- Needed: 2,000 a year, two per battery cabinet, to tie a front and a rear upright together under the roof.
- Datum: middle of its length, outer face, roof's underside.
- The uprights' mounting faces lie against the outer face. Each takes two M8 bolts, 333 mm from the middle, 15.5 and 39.5 mm down. Headers at both ends leave 732 mm of length.
- The same bolts hold a steel lifting block inside each end: 30 mm thick, 48 mm high, from 296 to 346 mm, touching the roof.
- Roof screws, M6: 280 mm each way from the middle, 38.5 mm in.
- From 9 mm down, a guard near one end leaves 35 mm of room inward.
- A sling can pull each lifting block with 5.6 kN up and 4 kN along the bearer.

The roof screws sit 38.5 mm inward, while the guard leaves only 35 mm lower down. So the section is uneven: a top flange of 55 mm, a web of 55 mm and a bottom lip of only 20 mm, which stiffens the web's lower edge. The bearer is 696 mm long and ends 2 mm past each lifting block.

The lifting blocks must touch the roof, so the top flange is cut away over the last 54 mm at each end. That leaves 2 mm beside each block.

The cut end is the weak section. Web and lip have about 165 mm² there, or 120 mm² through the two 9 mm holes, so 4 kN gives about 33 MPa on average. Galvanised sheet of 2.5 mm leaves a margin for bending, to be proved under load. It is laser cut and bent, with self-clinching nuts for the roof screws.

CAD program (CadQuery, mm):

```python
"""Bearer."""

import cadquery as cq

BOTH = (-1, 1)
CLEAR = {4: 4.5, 5: 5.5, 6: 6.6, 8: 9, 10: 11}  # clearance holes, ISO 273 medium
CLINCH_HOLE = {4: 5.4, 5: 6.4, 6: 8.7}
RELIEF = 0.5  # from a bend to the end of the flange next to it
WIDTH = 700
SKIN = 1.5
BODY_X = WIDTH / 2
FRAME_X = BODY_X - SKIN
UPRIGHT_STEP = 26
MOUNT_X = FRAME_X - UPRIGHT_STEP
BOLT_Y = 333
BEARER_L, BEARER_H, BEARER_W, BEARER_LIP, BEARER_T = 696, 55, 55, 20, 2.5
BEARER_BOLT_Z = [-BEARER_H / 2 + s * 12 for s in BOTH]
LIFT_END = 15
LIFT_PLAY = 2
EYE_Y = 311
ROOF_SCREW_X, ROOF_SCREW_Y = 284, 280

# the folded sheet, bent to an inside radius equal to its thickness
bearer = (
    cq.Workplane("XZ", origin=(0, BEARER_L / 2, 0))
    .polyline([
        (BEARER_W, 0),
        (0, 0),
        (0, -BEARER_H),
        (BEARER_LIP, -BEARER_H),
        (BEARER_LIP, -BEARER_H + BEARER_T),
        (BEARER_T, -BEARER_H + BEARER_T),
        (BEARER_T, -BEARER_T),
        (BEARER_W, -BEARER_T),
    ])
    .close()
    .extrude(BEARER_L)
    .edges("|Y")
    .filter(lambda e: abs(e.Center().x - BEARER_T) < 0.01)
    .fillet(BEARER_T)
    .edges("|Y and <X")
    .fillet(2 * BEARER_T)
)

# the lifting blocks reach up to the roof
notch_y = EYE_Y - LIFT_END - LIFT_PLAY
bearer = (
    bearer.copyWorkplane(cq.Workplane("XY"))
    .pushPoints([(BEARER_W / 2, s * (notch_y + BEARER_L / 2) / 2) for s in BOTH])
    .rect(BEARER_W, BEARER_L / 2 - notch_y)
    .cutBlind(-(2 * BEARER_T + RELIEF))
)

# bolt holes in the web
bearer = (
    bearer.copyWorkplane(cq.Workplane("YZ"))
    .pushPoints([(s * BOLT_Y, z) for s in BOTH for z in BEARER_BOLT_Z])
    .circle(CLEAR[8] / 2)
    .cutBlind(BEARER_T)
)

# clinch holes for the roof screws
bearer = (
    bearer.copyWorkplane(cq.Workplane("XY"))
    .pushPoints([(MOUNT_X - ROOF_SCREW_X, s * ROOF_SCREW_Y) for s in BOTH])
    .circle(CLINCH_HOLE[6] / 2)
    .cutBlind(-BEARER_T)
)

result = bearer
```
